- Closes the underside of a folding two-blade propeller hub, so that each blade pivot is held at both ends.
- Datum: rotor axis.
- Blade pivots: M4 screws at ±18 mm along the hub. Each clamps a Ø8 sleeve against this part.
- Hub fixing: two M3 screws at ±8 mm across the hub, with a 15.9 × 24 mm block behind them.
- A Ø16 spring washer round each pivot presses on this part with 50 N.
- Each blade pulls outward with 950 N at full speed; this part takes half.
- The blades fold 90° either way beside it.
- It spins at up to 5,000 rpm in rain, so balance matters.
- 240 a year.

This is a flat part in tension, so I cut it from 2 mm 5052 sheet by laser, then tumble and anodise it.

Each pivot brings 475 N. Beside the 4.1 mm hole the plate is about 20 mm wide, which leaves 16 × 2 mm of metal and 15 MPa. That is far below the alloy's yield.

The outline is 53 mm long and 24 mm wide at the middle, where it covers the hub's block. Its ends taper, but reach 8.5 mm past each pivot, so the 16 mm spring washers are supported all round. The pivot holes are close on their M4 screws and the M3 holes are looser at 3.4 mm, so the blade pivots set the position.

The shape is symmetric both ways. It balances about the rotor axis and can't be fitted the wrong way round.

The part in CadQuery (millimetres):

```python
"""Clamp plate."""

import cadquery as cq

SIDES = (1, -1)
M3_CLEAR = 3.4
HUB_GAP = 8
HUB_BLOCK = (7.95, 12)
PLATE_T = 2
BLADE_PIVOT = 18
HUB_PLAN = [(26.5, 8.5, 7), (HUB_BLOCK[0], HUB_BLOCK[1]), (-HUB_BLOCK[0], HUB_BLOCK[1]), (-26.5, 8.5, 7)]
BLADE_BUSH = (8, 4.1, HUB_GAP)  # clamped between hub and plate, so that both carry the blade's 950 N
HUB_SCREWS = [(0, s * 8) for s in SIDES]


def mirrored(half):
    """The corners of an outline that is symmetric about its u axis."""
    return [*half, *((c[0], -c[1], *c[2:]) for c in reversed(half))]


plate = (
    cq.Workplane("XY")
    .polyline([c[:2] for c in mirrored(HUB_PLAN)])
    .close()
    .extrude(PLATE_T)
    .edges("|Z")
    .edges("<X or >X")
    .fillet(HUB_PLAN[0][2])
    .faces(">Z")
    .workplane(origin=(0, 0, PLATE_T))
    .pushPoints(HUB_SCREWS)
    .hole(M3_CLEAR)
    .pushPoints([(s * BLADE_PIVOT, 0) for s in SIDES])
    .hole(BLADE_BUSH[1])
)

result = plate
```
